An angle sensor reads a magnet on the rear end of a motor shaft. This part joins the two. Measure from the shaft's end face, outward.

The steel shaft is 5 mm across. A bearing lies 4 mm inward of its end, so only that length is free. Around it is a 9 mm hole in the motor's cap, which must not be touched. The magnet is a disc, 6 mm across and 2 mm thick, magnetised across its diameter. Its outer face should stand 2.0 to 2.3 mm off the sensor's board, whose surface is 4.9 mm out.

Steel close behind the magnet weakens the field at the sensor. The magnet must run true with the shaft at up to 600 rpm; there is no other load. The space is closed and dry. Required: 300 a year.

Brass C360 is non-magnetic and turns cleanly. The holder is a sleeve 8 mm across, which clears the cap's hole by 0.5 mm all round, and 5.8 mm long.

One end has a 5.03 mm bore, 3 mm deep, for bonding to the shaft. It stops 1 mm short of the bearing. The other end has a pocket 6.05 mm across and 2 mm deep for the magnet. Both are bored in the same collet, so the magnet runs true.

A web of 0.8 mm lies between them. It stops on the shaft's end, keeps steel and magnet apart, and sets the magnet's face 2.8 mm out, which is 2.1 mm from the board. A 3 mm hole in the web lets air and surplus adhesive escape as the magnet goes in. The magnet then shuts it, and air in the bore can leave only round the shaft. So the holder is pushed on slowly, and held against the shaft's end until the adhesive grips.

CAD program (build123d, mm):

```python
"""Magnet holder. z = 0 is its inner end, 3 mm inward of the shaft's end face, and z points outward."""

from build123d import *

MAGNET_H = 2
HOLDER_D, HOLDER_BORE, HOLDER_GRIP, HOLDER_POCKET_D = 8, 5.03, 3, 6.05
HOLDER_WEB, HOLDER_VENT_D = 0.8, 3  # brass between the steel shaft and the magnet
HOLDER_L = HOLDER_GRIP + HOLDER_WEB + MAGNET_H
UP = (Align.CENTER, Align.CENTER, Align.MIN)
DOWN = (Align.CENTER, Align.CENTER, Align.MAX)


def bore(d, depth, lead=0.0):
    """A flat-bottomed hole down from each current location, with a lead-in."""
    Cylinder(d / 2, depth, align=DOWN, mode=Mode.SUBTRACT)
    if lead:
        Cone(d / 2, d / 2 + lead, lead, align=DOWN, mode=Mode.SUBTRACT)


def downward(x, y, z):
    return Location((x, y, z), (180, 0, 0))


with BuildPart() as holder:
    Cylinder(HOLDER_D / 2, HOLDER_L, align=UP)
    Hole(HOLDER_VENT_D / 2)
    with Locations(downward(0, 0, 0)):
        bore(HOLDER_BORE, HOLDER_GRIP, 0.3)
    with Locations((0, 0, HOLDER_L)):
        bore(HOLDER_POCKET_D, MAGNET_H)

result = holder.part
```
